An electric screwdriver hangs under a robot's tool flange. Between its adapter plate and its narrower neck sits this ring, which centres one on the other and keeps the plate's bolts from backing out.

- Above: adapter plate, 62 mm in diameter and 9 mm thick. A pilot 25.96 mm in diameter stands 3 mm down from it. Four M6 bolt heads lie 0.2 mm below its face in 10.6 mm counterbores on a 25 mm radius. It has four M3 through threads on an 18 mm radius.
- Below: neck, 52.6 mm in diameter, with an equal pilot standing 3 mm up.
- Four M3 x 20 screws come up through the neck's 4 mm flange and this ring. They need at least 6 mm of thread in the adapter and must not come out at its top.
- Wires pass through the middle.
- One per robot, 600 robots a year.

The bolt heads decide the diameter. Their counterbores reach 30.3 mm from the axis, while the neck ends at 26.3 mm and would leave them partly open. At 62 mm the ring covers them fully, and a loose bolt can back out only 0.2 mm.

Thickness has limits on both sides. Two 3 mm pilots meet in the same bore, so it must exceed 6 mm. The screws allow up to 10 mm before their thread gets short, and anything under 7 mm would let them through the adapter. At 7.5 mm the pilots stay 1.5 mm apart and the screws hold over 8.5 mm.

One straight 26 mm bore serves both pilots, so the two neighbours share one centre. The ring is turned from 6061 bar, drilled with four 3.4 mm holes and painted. The bore, 26 H8, is masked: the pilots may have as little as 0.02 mm a side in it, and a coat of paint is about 0.05 mm thick.

The part in FreeCAD (millimetres):

```python
"""Adapter ring. z points up from where the robot's last two axes cross, 101 mm above the ring's upper face."""

import math
import FreeCAD as App
import Part
from FreeCAD import Vector

EDGE = 0.3  # lead-in on every turned edge
CLEARANCE = {2: 2.4, 2.5: 2.9, 3: 3.4, 4: 4.5, 5: 5.5, 6: 6.6}
RING_R = 31
RING_TOP, RING_BOTTOM = -101, -108.5  # its faces against the adapter plate and the neck
RING_BORE_R = 13
NECK_SCREW_R = 18


def bolt_circle(r, count, z):
    angles = [2 * math.pi * k / count for k in range(count)]
    return [Vector(r * math.cos(a), r * math.sin(a), z) for a in angles]


def neck_screws(z):
    return bolt_circle(NECK_SCREW_R, 4, z)


height = RING_TOP - RING_BOTTOM
base = Vector(0, 0, RING_BOTTOM)
ring = Part.makeCylinder(RING_R, height, base).cut(Part.makeCylinder(RING_BORE_R, height, base))
ring = ring.makeChamfer(EDGE, [e for e in ring.Edges if isinstance(e.Curve, Part.Circle)])

holes = [Part.makeCylinder(CLEARANCE[3] / 2, height + 2, place) for place in neck_screws(RING_BOTTOM - 1)]
result = ring.cut(holes)
Part.show(result)
```
